- Holds every socket at a robot's base. When the base cover comes off, the plate stays on its cables and must pass through the cover's window.
- Datum: centre of the cover's front, x up, y across.
- Front: 170 mm high, 250 wide; window 134 high, 214 wide. M4 threads at x = ±75, y = −100, 0 and 100.
- Two heavy sockets: opening 36 x 86 mm, four M4 screws on 32 x 103 mm, flange 44 x 113 mm, 29 mm proud.
- Three round sockets with 20 mm thread and 28 mm flange; two air unions with 22 mm thread and 27 mm flange.
- One M5 earth screw.
- Plugs are pushed and pulled by hand, often roughly. Dust and splashes.
- 200 pieces a year.

Everything hangs on one flat sheet, so the plate is laser cut from DC01 and needs no bend. At 3 mm it is stiff enough for rough plugging and takes press-in nuts. Those hold the heavy sockets' screws, which so need no spanner behind. The round sockets, the air unions and the earth screw have nuts behind, which are tightened before the plate goes on the cover.

The outline is 166 x 246 mm, 2 mm inside the front's edge all round, and covers the window with a 16 mm rim. Turned on edge, the plate goes through: its 166 mm side fits the window's 214 mm, and its sockets' depth fits the 134 mm.

The heavy sockets lie with their long side upright, 60 mm apart, which leaves 16 mm between their flanges. The round sockets and air unions are staggered beside them, so each can be gripped. All flanges stay within the window's outline, where the space behind is free.

The model, in FreeCAD:

```python
"""Socket plate. z = 0 is its outer face, 3 mm in front of the cover's front, and z points inward; seen from outside, x is up and y to the right."""

import FreeCAD as App
import Part
from FreeCAD import Vector

CLEARANCE = {3: 3.4, 4: 4.5, 5: 5.5, 6: 6.6, 8: 9, 10: 11, 12: 13.5, 16: 17.5, 20: 22}


def grid(width, height, centre=(0, 0)):
    return [(centre[0] + u * width / 2, centre[1] + v * height / 2) for u, v in ((-1, -1), (1, -1), (1, 1), (-1, 1))]


PANEL_SIZE = (170, 250)
PANEL_SOCKETS = {"motors": (0, -42), "head": (0, 18), "data": (-35, -88), "bus 1": (-50, 66), "bus 2": (-17, 88),
                 "air 1": (17, 66), "air 2": (50, 88), "earth": (35, -88)}
PANEL_SHEET = 3
PANEL_BOLTS = [(x, y) for x in (-75, 75) for y in (-100, 0, 100)]
HEAVY_CUTOUT, HEAVY_BOLTS = (36, 86), (32, 103)  # bulkhead housing of size 16 B
ROUND_CUTOUT, AIR_CUTOUT, CLINCH_HOLE = 20, 22, 5.4
HOLES = {
    "rim": (PANEL_BOLTS, CLEARANCE[4]),
    "round": ([PANEL_SOCKETS[n] for n in ("data", "bus 1", "bus 2")], ROUND_CUTOUT + 0.3),
    "air": ([PANEL_SOCKETS[n] for n in ("air 1", "air 2")], AIR_CUTOUT + 0.3),
    "heavy": ([p for n in ("motors", "head") for p in grid(*HEAVY_BOLTS[::-1], PANEL_SOCKETS[n])], CLINCH_HOLE),
    "earth": ([PANEL_SOCKETS["earth"]], CLEARANCE[5]),
}


def pad(width, height, radius, centre=(0, 0)):
    """A block as thick as the sheet, with rounded upright edges."""
    corner = Vector(centre[0] - width / 2, centre[1] - height / 2, 0)
    block = Part.makeBox(width, height, PANEL_SHEET, corner)
    return block.makeFillet(radius, [e for e in block.Edges if e.BoundBox.ZLength > PANEL_SHEET / 2])


sheet = pad(*(side - 4 for side in PANEL_SIZE), 5)
cutters = [pad(*HEAVY_CUTOUT[::-1], 2, PANEL_SOCKETS[n]) for n in ("motors", "head")]
for places, d in HOLES.values():
    cutters += [Part.makeCylinder(d / 2, PANEL_SHEET, Vector(x, y, 0)) for x, y in places]

result = sheet.cut(cutters)
Part.show(result)
```
